- Upright side of a robot's inner frame, between the battery floor and the bridge under the deck.
- Datum: top of the battery floor below the robot's middle; x outward, y along, z up, in mm.
- Stands on the floor: M5 screws from below at x 165, y ±75 and ±225.
- The bridge and two cross beams lie inside x 147: M5 at y ±54 and ±256, z 257.
- An electronics rail lies on the same inner face: M4 at y ±200, z 158.
- Tabs of the floor stand at y ±243 to ±267, out to x 174 and up to z 28; keep clear.
- Sensor and antenna leads cross at y ±110 and ±150, z 109 to 121.
- Worst load, when the robot skids: 70 N sideways at the bridge's height and 35 N at the rail's.
- Dry inside. 120 a year.

Along the robot this is a deep plate and hardly loaded. Sideways it bends across its thickness, so that decides it.

I use 3 mm 5052-H32, laser-cut with one foot bent outward to meet the floor's screws. Clinch nuts in the foot take them from below. Both lower corners are cut away beyond y 239 and up to z 50, where the floor's tabs stand.

Two openings of 170 x 95 mm pass the leads. They leave the weakest section just where the corner cuts end: 138 mm of plate at z 50. There the stress is (70 · 207 + 35 · 108) / (138 · 3² / 6) = 88 MPa, against a yield near 190. Two smaller openings lie above. The holes are symmetrical about the middle, so one part serves both sides when turned round.

The part in CadQuery (millimetres):

```python
"""Frame side. Here z = 0 is the ground, 191 mm below the brief's datum."""

import cadquery as cq


def grid(u, v, centre=(0, 0)):
    """Four points, u and v to each side of a centre."""
    return [(centre[0] + i * u, centre[1] + j * v) for i in (1, -1) for j in (-1, 1)]


def both_sides(half):
    """Corners or points of one half, completed by their mirror image."""
    return [*half, *[(-c[0], *c[1:]) for c in reversed(half) if c[0]]]


CLEAR = {2.5: 2.9, 3: 3.4, 4: 4.5, 5: 5.5, 6: 6.6}  # clearance holes, ISO 273 medium
CLINCH = {3: (4.2, 6.3, 1.5), 4: (5.4, 7.9, 2), 5: (6.4, 8.7, 2), 6: (8.7, 11, 4)}  # self-clinching nuts: shank, body, height
SHEET = 3
TUB_X = 150
TUB_TOP = 188
FLANGE_X = 174
FLANGE_Y = 240
MIDDLE_BOLTS = grid(165, 75)
END_BOLTS = grid(165, 225)
FRAME_BOLTS = MIDDLE_BOLTS + END_BOLTS
FLOOR_TOP = TUB_TOP + SHEET
BRIDGE_Y = 265
BRIDGE_BOLT_Z = 448
BRIDGE_BOLTS = [(54, BRIDGE_BOLT_Z), (256, BRIDGE_BOLT_Z)]  # the cross beams take these, the bridge's flanges their mirror image
TRAY_BOLT_Y = 200
TRAY_BOLT_Z = 349


def pad(w, h, r=0, at=((0, 0),)):
    """Cutters along +x, of rectangles with corner radius r."""
    pads = cq.Workplane("YZ").pushPoints(at).rect(w, h).extrude(200)
    return pads.edges("|X").fillet(r) if r else pads


def discs(d, at=((0, 0),)):
    """Round cutters along +x."""
    return cq.Workplane("YZ").pushPoints(at).circle(d / 2).extrude(200)


# folded sheet, bent at an inside radius of SHEET
wall = (
    cq.Workplane("XZ")
    .moveTo(FLANGE_X, FLOOR_TOP + SHEET)
    .lineTo(TUB_X + SHEET, FLOOR_TOP + SHEET)
    .tangentArcPoint((TUB_X, FLOOR_TOP + 2 * SHEET), relative=False)
    .lineTo(TUB_X, BRIDGE_BOLT_Z + 12)
    .lineTo(TUB_X - SHEET, BRIDGE_BOLT_Z + 12)
    .lineTo(TUB_X - SHEET, FLOOR_TOP + 2 * SHEET)
    .tangentArcPoint((TUB_X + SHEET, FLOOR_TOP), relative=False)
    .lineTo(FLANGE_X, FLOOR_TOP)
    .close()
    .extrude(BRIDGE_Y, both=True)
)

wall = (
    wall.cut(pad(60, 100, 0, both_sides([(FLANGE_Y + 29, FLOOR_TOP)])))
    .cut(pad(170, 95, 20, both_sides([(105, 272)])))
    .cut(pad(120, 36, 15, both_sides([(140, 400)])))
    .cut(discs(CLEAR[4], both_sides([(TRAY_BOLT_Y, TRAY_BOLT_Z)])))
    .cut(discs(CLEAR[5], both_sides(BRIDGE_BOLTS)))
    .cut(
        cq.Workplane("XY", origin=(0, 0, FLOOR_TOP))
        .pushPoints(FRAME_BOLTS)
        .circle(CLINCH[5][0] / 2)
        .extrude(SHEET)
    )
)

result = wall
```
